The first axis of a robot is driven through a hollow input sleeve, and we need the gear on it. Its mate is a hardened motor pinion: module 2, 22 teeth, 20°, 112 mm from the sleeve's axis. Peak torque at the pinion is 21.5 N m, top speed about 4,400 rpm, reversing all day. Take the sleeve's seat as zero height. The sleeve has a 104 mm flange below the seat and a 69.96 mm spigot above it, with six M5 threads, 7 mm deep, on a 90 mm circle. The pinion's teeth run from −2 to 22 mm. The housing's roof is at 27 mm and its wall at 102 mm radius. Everything runs in grease, sealed in. It should last the life of the robot. 200 a year.

Module 2 at 112 mm needs 112 teeth in all, so this gear has 90. Its tips reach 92 mm radius, 10 mm inside the wall.

The tooth force is 21.5 / 0.022 = 977 N. On a face 20 mm wide that bends the tooth with about 977 / (20 × 2 × 0.44) = 56 MPa. Wear decides the material instead: the teeth meet at 10 m/s and reverse constantly. So the gear is 16MnCr5, turned, drilled, hobbed, carburised and ground. The pinion overlaps the face by 2 mm at each side, so small height errors don't matter.

A 70 mm bore centres it on the spigot, and six M5 screws clamp it to the flange. The web is only 10 mm thick, recessed from above inside the rim. The screw heads therefore sit below the gear's top face, clear of the roof, and the wheel loses weight the motor would have to accelerate. The rim keeps at least 11 mm under the teeth. Blackening protects it until the grease goes in.

The model, in CadQuery:

```python
"""Centre gear."""

import math
import cadquery as cq


def circle(pcd, count, start=0.0):
    return [(pcd / 2 * math.cos(a), pcd / 2 * math.sin(a)) for a in (math.radians(start + 360 * k / count) for k in range(count))]


CLEAR = 5.5  # M5, clearance holes ISO 273 medium
GRIP = 10  # from the head to the tapped face
J1_WHEEL = (2, 90, 20)  # module, teeth, width
BACKLASH = 0.06  # per module
WHEEL_SCREWS = circle(90, 6)
WHEEL_BLANK = ([(91.5, 0), (92, 0.5), (92, 19.5), (91.5, 20)], [(35.5, 0), (35, 0.5), (35, 10), (74, 10), (76, 20)])


def lathed(profile):
    """A turned piece from its outer and inner contour."""
    outer, inner = profile
    return cq.Workplane("XZ").polyline(outer + inner[::-1]).close().revolve(360, (0, 0), (0, 1))


def toothed(gear):
    """Involute teeth of 20 degrees, one of them on +x."""
    module, teeth, width = gear
    pitch = module * teeth / 2
    base, root, tip = pitch * math.cos(math.radians(20)), pitch - 1.25 * module, pitch + 1.05 * module
    middle = (root + tip) / 2

    def involute(r):
        a = math.acos(base / r)
        return math.tan(a) - a

    def spot(r, side, k):
        half = (math.pi / 2 - BACKLASH) / teeth + involute(pitch) - involute(r)
        a = 2 * math.pi * k / teeth + side * half
        return r * math.cos(a), r * math.sin(a)

    outline = cq.Workplane("XY").moveTo(*spot(root, -1, 0))
    for k in range(teeth):
        if k > 0:
            outline = outline.lineTo(*spot(root, -1, k))
        outline = (
            outline.threePointArc(spot(middle, -1, k), spot(tip, -1, k))
            .lineTo(*spot(tip, 1, k))
            .threePointArc(spot(middle, 1, k), spot(root, 1, k))
        )
    return outline.close().extrude(width)


screw_holes = cq.Workplane("XY").pushPoints(WHEEL_SCREWS).circle(CLEAR / 2).extrude(GRIP)

result = lathed(WHEEL_BLANK).intersect(toothed(J1_WHEEL)).cut(screw_holes)
```
